Heights are from the upper bearing's back face, on which the part stands.

- Purpose: join a 500 mm faceplate to the spindle of a welding positioner, and give the shaft seal a running surface.
- Spindle: 56.06 mm seat from 2.5 to 38 mm, then a head 62 mm across up to 44 mm.
- Faceplate: underside at 40 mm, bore 80 mm, six M6 screws on a 100 mm circle and a 6 mm dowel at the same radius, 30° from a screw.
- Seal: for a 70 mm shaft, between 7.5 and 17.5 mm. Its cover's top is at 18 mm.
- Load: 187 N m of torque; 981 N of work whose centre is 150 mm beyond the 18 mm plate.
- Dust outside, grease inside; 60 a year.

Run-out of the plate depends on this part, so bore, pilot and plate face are turned in one holding from C45 hollow bar.

The bore is 56 mm on a 56.06 mm seat, shrunk on. In the 7 mm thick neck that gives about 40 MPa of contact pressure. With friction of 0.12, the neck's 21.5 mm alone hold about 500 N m against 187, so no key is needed. A recess takes the spindle's head, which stops the hub from coming off.

The neck is 70 mm across and ground for the seal, with a tapered lead-in below that spares the lip.

Above it a flange of 116 × 16 mm carries the six M6 threads and a dowel hole 9 mm deep. Its underside is at 24 mm, 6 mm clear of the seal cover. A pilot of 79.95 mm, 4 mm high, centres the plate, so the screws only clamp.

The model, in CadQuery:

```python
"""Spindle hub. The bearing's back face lies at z = 64, so heights here are 64 mm more than in the brief."""

import math
import cadquery as cq

DOWEL_IN = 9
UPPER_SEAL = (70, 90, 10)
UPPER_CONE = 64
FLANGE_D, FLANGE_T, PILOT_H = 116, 16, 4
HUB_BORE = 56
HEAD_D = 62
HEAD_T = 6
HEAD_PLAY = 0.5
PLATE_T = 18
PLATE_TOP = 122
PLATE_BORE = 80
PLATE_PCD = 100
PLATE_DOWEL = 6
PLATE_UNDER = PLATE_TOP - PLATE_T
PLATE_DOWEL_ANGLE = 30
LEAD_IN = 0.8  # chamfer at the bore's upper mouth


def polar(radius, angle):
    return radius * math.cos(math.radians(angle)), radius * math.sin(math.radians(angle))


def circle_of(diameter, count, start=0):
    return [polar(diameter / 2, start + 360 * k / count) for k in range(count)]


def section(points):
    """Half a section through a round piece: (diameter, height) corners."""
    return cq.Workplane("XZ").polyline([(d / 2, z) for d, z in points]).close()


FLANGE_FOOT, SPINDLE_TOP, PLATE_PILOT = PLATE_UNDER - FLANGE_T, PLATE_UNDER + PILOT_H, PLATE_BORE - 0.05
HEAD_FOOT = SPINDLE_TOP - HEAD_T
HUB_NECK = [(UPPER_SEAL[0] - 3, UPPER_CONE), (UPPER_SEAL[0], UPPER_CONE + 4), (UPPER_SEAL[0], FLANGE_FOOT), (FLANGE_D - 1, FLANGE_FOOT), (FLANGE_D, FLANGE_FOOT + 0.5)]
HUB_FACE = [(FLANGE_D, PLATE_UNDER - 0.5), (FLANGE_D - 1, PLATE_UNDER), (PLATE_PILOT, PLATE_UNDER), (PLATE_PILOT, SPINDLE_TOP - 1), (PLATE_PILOT - 2, SPINDLE_TOP)]
HUB_IN = [(HEAD_D + HEAD_PLAY, SPINDLE_TOP), (HEAD_D + HEAD_PLAY, HEAD_FOOT), (HUB_BORE + 2 * LEAD_IN, HEAD_FOOT), (HUB_BORE, HEAD_FOOT - LEAD_IN),
          (HUB_BORE, UPPER_CONE)]
PLATE_HOLES, PLATE_DOWEL_AT = circle_of(PLATE_PCD, 6), polar(PLATE_PCD / 2, PLATE_DOWEL_ANGLE)

hub = (
    section(HUB_NECK + HUB_FACE + HUB_IN)
    .revolve(360, (0, 0, 0), (0, 1, 0))
    .copyWorkplane(cq.Workplane("XY", origin=(0, 0, PLATE_UNDER)))
    .pushPoints(PLATE_HOLES)
    .hole(6, FLANGE_T)  # M6
    .pushPoints([PLATE_DOWEL_AT])
    .hole(PLATE_DOWEL, DOWEL_IN)
)

result = hub
```
